- A shuttle carries one chip sideways between a chute and eight lanes. This part keeps the chip from rising out, wherever the shuttle stands.
- Datum: x = 0 under the chute, z = 0 the floor under the chip, y = 0 the lanes' upper end; chips enter at y = 27.
- Shuttle: 26 mm wide, moves ±61 mm in x; its deck reaches z = 3.3.
- Chip: body up to 3.6 thick, 19.2 long, static-sensitive. Its tail is still in a 40 mm bend as its nose enters, so it comes in tilted.
- Side plates at x = ±77.
- A fixed aluminium bar above, 8 mm thick, earthed and bare where the strip seats, holds it: M3 x 12 screws from above at x = −41, 0, 41, y = 8. An M4 sensor comes down through the bar at (0, 16).
- One per machine, 100 a year.

A roof fixed to the frame spares the shuttle its mass, but it must cover the whole sweep. The shuttle reaches x = ±74, so the strip runs to ±76, 1 mm short of the side plates.

Its underside is at z = 3.7: 0.1 mm over the thickest body and 0.4 mm over the shuttle's deck. A chip with its tail still in the bend needs more height, so the roof starts 1.4 mm higher at the entry and comes down over 14 mm. The ramp runs the full length, which makes it one straight cut.

The strip is milled from aluminium bar, 5 mm thick. The M3 screws enter it by 4 mm, so their tips stay 1 mm above its underside, and 3.6 mm is left at the ramp's thin edge. The sensor passes through a 4.5 mm clearance hole. Black nickel conducts, so the strip drains to the earthed bar and holds no charge over the chips. It can't drain a chip's plastic body, which is an insulator; that takes ionised air.

The part in build123d (millimetres):

```python
"""Roof strip."""

from build123d import *

X, Y, Z = Vector(1, 0, 0), Vector(0, 1, 0), Vector(0, 0, 1)
DOWN = (Align.CENTER, Align.CENTER, Align.MAX)
CLEAR = {2.5: 2.7, 3: 3.4, 4: 4.5, 5: 5.5, 6: 6.6}
BODY_ROOM = 3.7
GAP = 0.5  # between a shuttle and the fixed lanes
SORT_POCKET = 27
SORT_PLATE_X = 77
ROOF_RAMP = (14, 1.4)  # lets in a package whose tail is still in the curve
STRIP_THICK = 5
ROOF_HOLES = [(x, 8) for x in (-41, 0, 41)]
ROOF_SENSOR = (0, 16)


def level(points, z):
    return [(x, y, z) for x, y in points]


def facing(point, out):
    """A place whose z points along out."""
    return Plane(point, x_dir=Y if abs(Vector(out).X) > 0.5 else X, z_dir=out).location


def block(x0, x1, y0, y1, z0, z1, mode=Mode.ADD):
    with Locations(((x0 + x1) / 2, (y0 + y1) / 2, (z0 + z1) / 2)):
        Box(abs(x1 - x0), abs(y1 - y0), abs(z1 - z0), mode=mode)


def drill(d, mouths, out, depth):
    with Locations(*[facing(p, out) for p in mouths]):
        Cylinder(d / 2, depth, align=DOWN, mode=Mode.SUBTRACT)


def outline(corners):
    """A face through corners (u, v) or (u, v, radius)."""
    points = [c[:2] for c in corners]
    turn = sum(a[0] * b[1] - a[1] * b[0] for a, b in zip(points, points[1:] + points[:1]))
    with BuildSketch() as face:
        Polygon(*(points if turn > 0 else points[::-1]), align=None)
        for corner in corners:
            if len(corner) == 3:
                fillet(face.vertices().sort_by_distance((*corner[:2], 0))[0], corner[2])
    return face.sketch


def ramps(lanes, width, entry, run, z, fall):
    """In each lane the face at z starts `fall` off its height, and reaches it `run` further along y."""
    with BuildSketch(*[Plane.YZ.offset(x) for x in lanes]) as wedges:
        add(outline([(entry, z), (entry + run, z), (entry, z + fall)]))
    extrude(wedges.sketch, amount=width / 2, both=True, mode=Mode.SUBTRACT)


with BuildPart() as strip:
    block(1 - SORT_PLATE_X, SORT_PLATE_X - 1, GAP, SORT_POCKET - GAP, BODY_ROOM, BODY_ROOM + STRIP_THICK)
    ramps([0], 2 * SORT_PLATE_X, SORT_POCKET - GAP, -ROOF_RAMP[0], BODY_ROOM, ROOF_RAMP[1])
    drill(3, level(ROOF_HOLES, BODY_ROOM), -Z, STRIP_THICK)
    drill(CLEAR[4], level([ROOF_SENSOR], BODY_ROOM), -Z, STRIP_THICK)

result = strip.part
```
